A swivel drive has a 16 mm air bore and, below it, a bore with an adjustable stop. This part closes both at one side of the housing. Measured from the swivel axis, the air bore lies 12 mm up and the M8 × 1 stop 10.5 mm down, on one vertical line. The housing has M5 threads, 8 mm deep, 13 mm to each side of that line, at 18 mm up and 10 mm down; M5 × 12 cap screws are to be used.

The air bore's mouth is 16.8 mm wide and is sealed by an 18 × 1.5 O-ring. At the end of its stroke the 15.8 mm piston stands 0.69 mm out of this bore. Air at up to 8 bar enters through an M5 fitting, and the stop pushes outward with 200 N. The housing face reaches from 20.5 mm below the axis to 25 mm above it, and at least 21 mm to each side. One design must serve both sides of the unit, 600 a year.

The part is a plate with threads and recesses, so I mill it from aluminium 6061 and anodise it. Everything is symmetrical about the vertical line, which lets the same piece fit either side.

At 11 mm thick, the plate gives the M8 × 1 stop eleven turns. It also takes the M5 port thread, 6 mm deep, with a 4.2 mm hole on through. The screw heads sink 5.3 mm, so they lie below the face, and 5.7 mm of metal remains under them. An M5 × 12 then reaches 6.3 mm into the housing.

The O-ring sits in a recess 21 mm wide and 1.15 mm deep, which squeezes its cord by 0.35 mm. The recess is open across its middle, so the piston's end stays 0.46 mm clear of its floor. Air over that recess pushes with 0.8 × 346 = 277 N. With the stop's 200 N, each screw carries about 120 N, which is little for M5. The outline of 40 × 44 mm stays inside the housing's face.

The part in CadQuery (millimetres):

```python
"""End cap. Its inner face lies on z = 0; y is the height above the swivel axis, and x = 0 the vertical line through both bores."""

import cadquery as cq

PITCH = {2.5: 0.45, 3: 0.5, 4: 0.7, 5: 0.8, 6: 1, 8: 1, 16: 1}  # M8 and M16 are fine threads
CLEAR = {3: 3.4, 4: 4.5, 5: 5.5, 6: 6.6}  # clearance holes
EDGE = 0.5  # chamfer on outer edges
LEAD = 0.3  # lead-in of small seats
CAP_SEAL = (18, 1.5)
PISTON_Z = 12
STOP_Z = -10.5
CAP_SCREWS = [(x, z) for x in (-13, 13) for z in (-10, 18)]  # from the bores' vertical line and the swivel axis
CAP_W, CAP_T, CAP_BOTTOM, CAP_TOP = 40, 11, -20, 24
CAP_SINK_D, CAP_SINK = 10, 5.3
PORT_THREAD = 6  # depth of the M5 air port
CAP_RECESS_D, CAP_RECESS = CAP_SEAL[0] + 2 * CAP_SEAL[1], 1.15


def tap_drill(size):
    return round(size - PITCH[size], 2)


cap = (
    cq.Workplane("XY")
    .center(0, (CAP_BOTTOM + CAP_TOP) / 2)
    .rect(CAP_W, CAP_TOP - CAP_BOTTOM)
    .extrude(CAP_T)
    .edges("|Z")
    .chamfer(EDGE)
    .faces("|Z")
    .edges()
    .chamfer(EDGE)
)
cap = (
    cap.faces(">Z")
    .workplane(origin=(0, 0, CAP_T))
    .pushPoints(CAP_SCREWS)
    .cboreHole(CLEAR[5], CAP_SINK_D, CAP_SINK)
)
cap = (
    cap.faces(">Z")
    .workplane(origin=(0, PISTON_Z, CAP_T))
    .cskHole(5, 5 + 2 * LEAD, 90, depth=PORT_THREAD)
    .faces(">Z")
    .workplane(origin=(0, PISTON_Z, CAP_T))
    .hole(tap_drill(5))
)
cap = cap.faces(">Z").workplane(origin=(0, STOP_Z, CAP_T)).hole(8)
cap = cap.faces("<Z").workplane(origin=(0, PISTON_Z, 0)).hole(CAP_RECESS_D, CAP_RECESS)

result = cap
```
